Two 6001 ball bearings (12 x 28 x 8 mm) carry the spindle of a small rotary axis, and this part holds them in line above a base plate. From its rear end, the bearings start at 1 mm and 39 mm; the front one is pushed rearward with up to 1,700 N when someone overtightens the tailstock, and a nut pushes the rear one forward with a light preload. The plate's top lies 35 mm below the axis and has M5 clearance holes 14 mm to each side, at 8 and 42 mm from the rear end, and 4.02 mm dowel holes under the axis at the same two stations. The chuck begins 50.5 mm from the rear end, and the motor's side comes within 38 mm of the axis. We make 2,000 a year, and no tool may cost over 2,000 euros.

At 2,000 a year the pieces use about 100 m of profile, so a simple solid extrusion in 6063 replaces milling the outline on every one. Each is sawn a little over 50 mm long, its sole and ends are faced, and it is anodised.

One straight bore of 27.99 mm holds both bearings. It is cut in a single pass, so the seats share one axis; shoulders in the bore would prevent that. Circlips in two grooves of 29.4 mm stop the bearings instead, each lying on the wall that takes its thrust. That wall has 64 mm² of area, so 1,700 N presses it with 27 MPa.

The body is 39 mm wide, which leaves 5.5 mm beside the bore. The foot widens to 49 mm for a steadier stand. M5 threads 13.5 mm deep suit aluminium, and two tight dowel holes fix the axis's direction on the plate.

The part in CadQuery (millimetres):

```python
"""Housing. The bore runs along z from the rear end at z = 0, and y points up from the spindle's axis."""

import cadquery as cq

CENTRE_H = 45
LEAD_IN = 0.5
SEAT_GRIP = 0.01
CORE = {3: 2.5, 4: 3.3, 5: 4.2, 6: 5}
FOOT_SCREW = 5
FOOT_TAP = 13.5
FOOT_DRILL = 17
DOWEL_D = 4
DOWEL_HOLE = 7
DOWEL_DRILL = 9
DOWEL_TIGHT = 3.98
BASE_T = 10
HOUSING_L, HOUSING_W, HOUSING_TOP, HOUSING_BEVEL, HOUSING_ROUND = 50, 39, 25, 11, 7
FOOT_W, FOOT_H, FOOT_BLEND, FOOT_ROUND, FOOT_CHAMFER = 49, 5, 8, 0.6, 0.5
HOUSING_SCREWS = [(u, z) for u in (-14, 14) for z in (8, 42)]  # across, along
HOUSING_DOWELS = [(0, 8), (0, 42)]
MAIN_BEARING = (12, 28, 8, 17.1, 17.7)  # 6001: bore, outside, width, over the inner ring, inside the seals
BEARING_AT = (1, 39)  # from the housing's rear face
BORE_CLIP_T, BORE_CLIP_GROOVE, BORE_CLIP_SLOT = 1.2, 29.4, 1.3  # DIN 472 28 x 1.2
BORE_CLIPS_AT = (BEARING_AT[0] + MAIN_BEARING[2], BEARING_AT[1] - BORE_CLIP_T)
CLIP_GROOVES = (BORE_CLIPS_AT[0] + BORE_CLIP_T - BORE_CLIP_SLOT, BORE_CLIPS_AT[1])  # each clip lies on the wall that takes its bearing's thrust
SOLE = BASE_T - CENTRE_H  # from the spindle's axis


def housing_blank():
    side, foot, flare = HOUSING_W / 2, FOOT_W / 2, (FOOT_W - HOUSING_W) / 2
    toe, ankle = SOLE + FOOT_H, SOLE + FOOT_H + flare
    right = [(foot, SOLE), (foot, toe), (side, ankle), (side, HOUSING_TOP - HOUSING_BEVEL), (side - HOUSING_BEVEL, HOUSING_TOP)]
    return (
        cq.Workplane("XY")
        .polyline(right + [(-u, v) for u, v in reversed(right)])
        .close()
        .extrude(HOUSING_L)
        .edges("|Z")
        .filter(lambda e: e.Center().y > 0)
        .fillet(HOUSING_ROUND)
        .edges("|Z")
        .filter(lambda e: abs(e.Center().y - ankle) < 0.1)
        .fillet(FOOT_BLEND)
        .edges("|Z")
        .filter(lambda e: abs(e.Center().y - toe) < 0.1)
        .fillet(FOOT_ROUND)
        .edges("|Z and <Y")
        .chamfer(FOOT_CHAMFER)
    )


seat = (MAIN_BEARING[1] - SEAT_GRIP) / 2
housing = (
    housing_blank()
    .cut(cq.Workplane("XY").circle(seat).extrude(HOUSING_L))
    .edges("%CIRCLE")
    .filter(lambda e: abs(e.radius() - seat) < 0.01)
    .chamfer(LEAD_IN)
)
for z in CLIP_GROOVES:
    housing = housing.cut(cq.Workplane("XY", origin=(0, 0, z)).circle(BORE_CLIP_GROOVE / 2).extrude(BORE_CLIP_SLOT))

sole = cq.Workplane("XZ", origin=(0, SOLE, 0))  # on the housing's sole, looking down
housing = (
    housing.copyWorkplane(sole)
    .pushPoints(HOUSING_SCREWS)
    .cboreHole(CORE[FOOT_SCREW], FOOT_SCREW, FOOT_TAP, FOOT_DRILL)
    .copyWorkplane(sole)
    .pushPoints(HOUSING_DOWELS)
    .cboreHole(DOWEL_D - 0.2, DOWEL_TIGHT, DOWEL_HOLE, DOWEL_DRILL)
)

result = housing
```
